Two of these stand upright and form the sides of a robot's open torso. Each frame takes two, so 40 a year.

Measure from the middle of the lower end. The bottom plate has holes for M6 screws 40 mm in front of, at and behind the middle, and 6 mm locating pins at ±20 mm. The screws reach 12.5 mm into this part, the pins 8 mm. At 452 mm up, the end meets the floor of a groove in the top plate, cut to suit your thickness, with the same three M6. At 225 mm a cross rod comes from inside: 24 mm across, with a 16 mm pilot 3 mm long and an M10 thread in its end.

The arms swing close to the outer face, so nothing may stand out of it. The torso may be 120 mm deep. At peak, each plate takes 150 N m of forward bending at its foot. Keep it square: the shoulders' alignment depends on it.

Strength hardly matters here: a plate 110 mm deep and 22 thick sees 150,000 x 6 / (22 x 110²) = 3.4 MPa. The joints decide the thickness instead. The M10 head must vanish in the outer face, which takes 11 mm. The rod's pilot seat takes 3.5 mm from inside, and 7.5 mm is left under the head. The price is about 2.7 kg a plate.

The 22 mm ends also stand firmly on their neighbours and leave 8 mm of metal on either side of the M6 threads. At the foot, the furthest screw holds 150 / 0.095 = 1.6 kN. Two reamed holes in the lower end fix the position there; the groove holds the top sideways.

Two upright slots, 25 x 80 mm, lie above and below the rod. I mill the plate from 6061-T6, as its end faces must be square to its sides, then chamfer both faces by 1 mm and anodise it.

The model, in OpenSCAD:

```openscad
/*
Long plate. Y points up and z = 0 is the inner face; the origin lies on the cross rod's axis, 225 mm above the lower end.
*/

$fn = 96;
eps = 0.01;

M6_PITCH = 1;
M10_CLEAR = 11;
M10_HEAD_SINK = 17;
LEAD_IN = 0.4;
EDGE = 1;  // chamfer on the thick plates
DOWEL_D = 6;  // m6 in H7
DOWEL_L = 16;
REAM_STOCK = 0.2;
REAM_RUN_OUT = 0.6;
PLATE_T = 22;  // the plate's thickness
ROD_PILOT_D = 16;
ROD_SEAT_H = 3.5;
ROD_BOLT_SINK = 11;
TORSO_H = 490;
TORSO_D = 110;
BOTTOM_T = 19;
TOP_T = 23;
GROOVE = 4;
ROD_Z = 244;
SLOT_W = 25;
SLOT_L = 80;
SLOT_AT = 107.5;
TORSO_BOLTS_X = [-40, 0, 40];
TORSO_DOWELS_X = [-20, 20];
TORSO_BOLT_D = 6;
TORSO_BOLT_L = 25;
TORSO_BOLT_SINK = 6.5;
LONG_FROM = BOTTOM_T - ROD_Z;
LONG_TO = TORSO_H - TOP_T + GROOVE - ROD_Z;

// Holes go down from z = 0.
module drill(d, depth) {
    translate([0, 0, -depth])
        cylinder(h = depth + eps, d = d);
}

// An H7 bore with a lead-in.
module seat(d, depth) {
    drill(d, depth);
    translate([0, 0, -2 * LEAD_IN])
        cylinder(h = 2 * LEAD_IN + eps, r1 = d / 2 - LEAD_IN, r2 = d / 2 + LEAD_IN + eps);
}

// A blind reamed hole; its drill goes further than the reamer.
module pin_seat(d, depth) {
    seat(d, depth);
    drill(d - REAM_STOCK, depth + REAM_RUN_OUT);
}

function thread_depth(pitch, engaged) = ceil(2 * (engaged + 1.5 * pitch)) / 2;

// A blind thread for a screw that goes in so far; the core hole runs two pitches further.
module tap(size, pitch, engaged) {
    depth = thread_depth(pitch, engaged);
    drill(size, depth);
    drill(size - pitch, depth + 2 * pitch);
}

// Clearance hole and counterbore.
module counterbore(clear, head_sink, sink, through) {
    drill(clear, through);
    drill(head_sink, sink);
}

// In the upper or lower edge of a thick plate that lies with its height along Y.
module edge_holes(xs, y, z = PLATE_T / 2) {
    for (x = xs)
        translate([x, y, z])
            rotate([y > 0 ? -90 : 90, 0, 0])
                children();
}

module chamfered_plate() {
    length = LONG_TO - LONG_FROM;
    hull() {
        translate([-TORSO_D / 2, LONG_FROM, EDGE])
            cube([TORSO_D, length, PLATE_T - 2 * EDGE]);
        translate([-TORSO_D / 2 + EDGE, LONG_FROM + EDGE, 0])
            cube([TORSO_D - 2 * EDGE, length - 2 * EDGE, PLATE_T]);
    }
}

module slot_ends() {
    hull()
        for (side = [-1, 1])
            translate([0, side * (SLOT_L - SLOT_W) / 2, 0])
                children();
}

// A slot along Y, chamfered at both faces.
module slot() {
    slot_ends()
        translate([0, 0, -eps])
            cylinder(h = PLATE_T + 2 * eps, d = SLOT_W);
    for (top = [0, 1])
        translate([0, 0, top * PLATE_T])
            mirror([0, 0, top])
                slot_ends()
                    translate([0, 0, -eps])
                        cylinder(h = 2 * EDGE + eps, r1 = SLOT_W / 2 + EDGE + eps, r2 = SLOT_W / 2 - EDGE);
}

difference() {
    chamfered_plate();
    for (y = [-SLOT_AT, SLOT_AT])
        translate([0, y, 0])
            slot();
    rotate([180, 0, 0])
        seat(ROD_PILOT_D, ROD_SEAT_H);
    translate([0, 0, PLATE_T])
        counterbore(M10_CLEAR, M10_HEAD_SINK, ROD_BOLT_SINK, PLATE_T);
    for (y = [LONG_FROM, LONG_TO])
        edge_holes(TORSO_BOLTS_X, y)
            tap(TORSO_BOLT_D, M6_PITCH, TORSO_BOLT_L + TORSO_BOLT_SINK - BOTTOM_T);
    edge_holes(TORSO_DOWELS_X, LONG_FROM)
        pin_seat(DOWEL_D, DOWEL_L / 2 + 1);
}
```
